The gripper of a palletizing robot carries a 3D camera beside it, looking down at the bags. Design its support, 400 a year.

Datum: the gripper's flat side wall, on its centre line, level with the tool flange. The wall has four M6 threads, 60 and 100 mm down and 32 mm to each side. The camera weighs 2.4 kg and is 84 mm wide, with its middle 215 mm out from the wall. Its top lies 165 mm down and has four M6 threads, 100 and 240 mm out and 20 mm to each side.

As the gripper turns, a fixed hose inlet passes overhead. Keep clear of everything less than 30 mm down, and of everything less than 130 mm down that is over 50 mm out. Count on 3 g in a hard stop; the picture must not sag.

One bent angle does the job: a leg up the wall and a foot over the camera. It is laser cut from 8 mm 5052 aluminium, which bends cold at a 12 mm inside radius, and then anodised.

Stiffness sets the thickness. The 2.4 kg at 215 mm bend the 90 mm wide foot by about 0.3 mm; half the thickness would sag eight times as much. At 3 g the moment is 71 × 215 = 15,200 N mm, under 20 MPa even across the leg's screw holes.

The foot lies on top of the camera, 270 mm long, and narrows to 76 mm at its end. Its upper face is 157 mm down, so the hose inlet passes with 27 mm to spare over its zone. The leg is 125 mm high and ends 40 mm down, also clear. All eight holes are 6.6 mm. The four in the leg are drilled after bending, so the bend's error doesn't shift them.

The model, in build123d:

```python
"""Camera outrigger. The origin is on the wall's face, 165 mm below the tool flange, level with the camera's top; x runs out from the wall, z up."""

import math
from collections import namedtuple
from build123d import *

Holes = namedtuple("Holes", "on at d deep")
CENTRE = [(0, 0)]
CLEAR = {3: 3.4, 4: 4.5, 5: 5.5, 6: 6.6, 8: 9, 10: 11, 12: 13.5, 16: 17.5, 20: 22, 24: 26}


def polar(r, angle, about=(0, 0)):
    return (about[0] + r * math.cos(math.radians(angle)), about[1] + r * math.sin(math.radians(angle)))


def corners(w, h, about=(0, 0)):
    return [(about[0] + i * w / 2, about[1] + j * h / 2) for i, j in ((1, 1), (-1, 1), (-1, -1), (1, -1))]


def face_at(origin, out, along=(1, 0, 0)):
    return Plane(origin, x_dir=along, z_dir=out)


FRAME_TOP = 30
FRAME_H = 430
DECK_T = 20
SIDE_T = 8
SIDE_SCREWS = (-70, 70)
DECK_LEVELS = (FRAME_TOP + DECK_T / 2, FRAME_H - DECK_T / 2)
SIDE_HOLES = Holes(Plane.XY.offset(SIDE_T), [(u, v) for u in SIDE_SCREWS for v in DECK_LEVELS], 6, SIDE_T)
SIDE_MOUNTS = Holes(SIDE_HOLES.on, corners(64, 40, (0, 80)), 6, SIDE_T)
Angle = namedtuple("Angle", "t r width toe foot leg holes threads bend", defaults=[90])
HEEL = face_at((0, 0, 0), (-1, 0, 0), (0, 0, 1))
OUTRIGGER_Z = 165
OUTRIGGER = Angle(8, 12, 90, 76, 270, 125, Holes(Plane.XY.offset(8), corners(140, 40, (170, 0)), 6, 8), Holes(HEEL, [(OUTRIGGER_Z - v, u) for u, v in SIDE_MOUNTS.at], CLEAR[6], 8))


def disc(d, z0, z1, at=CENTRE, on=Plane.XY, mode=Mode.ADD):
    with Locations(on.offset(z0)), Locations(*at):
        Cylinder(d / 2, z1 - z0, align=(Align.CENTER, Align.CENTER, Align.MIN), mode=mode)


def bore(d, z0, z1, at=CENTRE, on=Plane.XY):
    disc(d, z0, z1, at, on, Mode.SUBTRACT)


def outline(points, on=Plane.XY):
    """A sketch through corners (x, y) or (x, y, radius)."""
    with BuildSketch(on, mode=Mode.PRIVATE) as shape:
        with BuildLine():
            Polyline(*[p[:2] for p in points], close=True)
        make_face()
        for x, y, r in (p for p in points if len(p) > 2):
            fillet(shape.vertices().sort_by_distance((x, y, 0))[0], r)
    return shape.sketch


def plate(points, z0, z1, on=Plane.XY, mode=Mode.ADD):
    extrude(outline(points, on.offset(z0)), z1 - z0, dir=on.z_dir, mode=mode)


def mirrored(half):
    return [(x, -y, *r) for x, y, *r in half] + half[::-1]


def drilled(holes):
    bore(holes.d, -holes.deep, 0, holes.at, holes.on)


def cleared(holes):
    drilled(holes._replace(d=CLEAR[holes.d]))


a = OUTRIGGER

with BuildPart() as bracket:
    tip, crook = polar(a.leg, 180 - a.bend), a.t * math.tan(math.radians(a.bend / 2))
    plate([(0, 0, a.r + a.t), (a.foot, 0), (a.foot, a.t), (crook, a.t, a.r), polar(a.t, 90 - a.bend, tip), tip], -a.width / 2, a.width / 2, Plane.XZ)
    plate(mirrored([(-a.leg, a.width / 2), (a.r + 3 * a.t, a.width / 2), (a.foot, a.toe / 2, 6)]), 0, a.leg, mode=Mode.INTERSECT)
    cleared(a.holes)
    drilled(a.threads)

result = bracket.part
```
